Under a robot's elbow pulley one ring does three jobs: it holds the bearing in, keeps the belt on, and stops the joint 172 degrees each way from straight. z = 0 is the bearing's underside; 0 degrees points along the forearm.

- Bearing 66 mm across; touch only its outer ring, outside 61 mm.
- Pulley's underside at z 0.3: six M3 threads on a 74 mm circle from 30 degrees, and 4 mm dowels at ±15 degrees that reach down to z -3.3.
- Belt's back runs at 44.8 mm radius, its lower edge at z 1.
- The link's wall is at 48.5 mm radius.
- Stop on the link: a dog 8 degrees wide, opposite when the arm is straight, from 39.5 to 56 mm radius and z -9 to -4. Nothing else may be touched down there; the dog's collar begins at z -9, and the link's post inside the ring is 78 mm across up to z -4 and 54 mm above that.
- Blow at the stop: 4.9 kN.
- 300 a year.

The blow decides this part. A striker hangs from the ring, 8 degrees wide like the dog, so they meet at 180 - 8 = 172 degrees. It is 5 mm long and reaches from 39.5 to 47.5 mm radius, about 6.1 mm thick. The dog hits it 2.75 mm from the root: 4,900 × 2.75 / (8 × 6.1² / 6) = 272 MPa. That leaves 6061 no margin, so the ring is 7075-T6.

Ring and striker are one piece, milled from half-inch plate with the striker's side first; a screwed-on striker would have no room for its screws.

The ring is 3.5 mm thick, enough to sink the six M3 heads. Two dowels close beside the striker take the blow sideways, so the screws only clamp. Its 61.5 mm bore leaves 2.25 mm on the bearing's outer ring. At 95 mm across it stands 2.7 mm past the belt's back and runs 1 mm from the link. Hard anodising resists the belt's edge.

The model, in FreeCAD:

```python
"""Outer clamp ring. Here z = 0 is the ring's underside, 3.5 below the bearing's; the striker hangs below it."""

import FreeCAD as App
import Part
from FreeCAD import Vector
from math import cos, radians, sin

ELBOW_SWING = 172
DOWEL_PLAY = 0.03
ELBOW_FLANGE = 95
ELBOW_RING_LIP = 61.5
ELBOW_PCD = 74
OUTER_CLAMP_T = 3.5
STOP_NECK = 78
STRIKER_H = 5
STRIKER_PLAY = 0.5
STRIKER_DOWEL_ANGLE = 15
SCREW = 3
SCREW_CLEARANCE = 3.4
UP = Vector(0, 0, 1)


def polar(r, angle, z=0):
    return Vector(r * cos(radians(angle)), r * sin(radians(angle)), z)


def circle_of(count, pcd, start=0):
    return [polar(pcd / 2, start + 360 * k / count) for k in range(count)]


def clearance(size, d, at, depth):
    """Countersunk screw holes that enter from the underside."""
    sink = 2.24 * size
    outline = Part.makePolygon([
        Vector(0, 0, 0),
        Vector(sink / 2, 0, 0),
        Vector(d / 2, 0, (sink - d) / 2),
        Vector(d / 2, 0, depth + 0.4),
        Vector(0, 0, depth + 0.4),
        Vector(0, 0, 0),
    ])
    hole = Part.Face(outline).revolve(Vector(0, 0, 0), UP, 360)
    return [hole.translated(spot) for spot in at]


def reamed(d, at, depth):
    return [Part.makeCylinder(d / 2, depth + 0.8, spot - UP * 0.4) for spot in at]


def sector(r0, r1, arc, z=0):
    a0, a1 = arc
    middle = (a0 + a1) / 2
    edges = [
        Part.Arc(polar(r0, a0, z), polar(r0, middle, z), polar(r0, a1, z)).toShape(),
        Part.LineSegment(polar(r0, a1, z), polar(r1, a1, z)).toShape(),
        Part.Arc(polar(r1, a1, z), polar(r1, middle, z), polar(r1, a0, z)).toShape(),
        Part.LineSegment(polar(r1, a0, z), polar(r0, a0, z)).toShape(),
    ]
    return Part.Face(Part.Wire(edges))


OUTER_CLAMP_SPOTS = circle_of(6, ELBOW_PCD, 30)
STOP_HALF, STOP_BORE = (180 - ELBOW_SWING) / 2, STOP_NECK + 2 * STRIKER_PLAY  # half the angle that striker and dog each take up
STRIKER_DOWELS = [polar(ELBOW_PCD / 2, side * STRIKER_DOWEL_ANGLE) for side in (1, -1)]
OUTER_CLAMP_HOLES = clearance(SCREW, SCREW_CLEARANCE, OUTER_CLAMP_SPOTS, OUTER_CLAMP_T)
OUTER_CLAMP_DOWELS = reamed(4 + DOWEL_PLAY, STRIKER_DOWELS, OUTER_CLAMP_T)


def striker():
    strip = sector(STOP_BORE / 2, ELBOW_FLANGE / 2, (-STOP_HALF, STOP_HALF), -STRIKER_H)
    return strip.extrude(UP * STRIKER_H)


part = Part.makeCylinder(ELBOW_FLANGE / 2, OUTER_CLAMP_T)
part = part.cut(Part.makeCylinder(ELBOW_RING_LIP / 2, OUTER_CLAMP_T))
part = part.fuse(striker()).removeSplitter()
part = part.cut(OUTER_CLAMP_HOLES + OUTER_CLAMP_DOWELS)

result = part
Part.show(result)
```
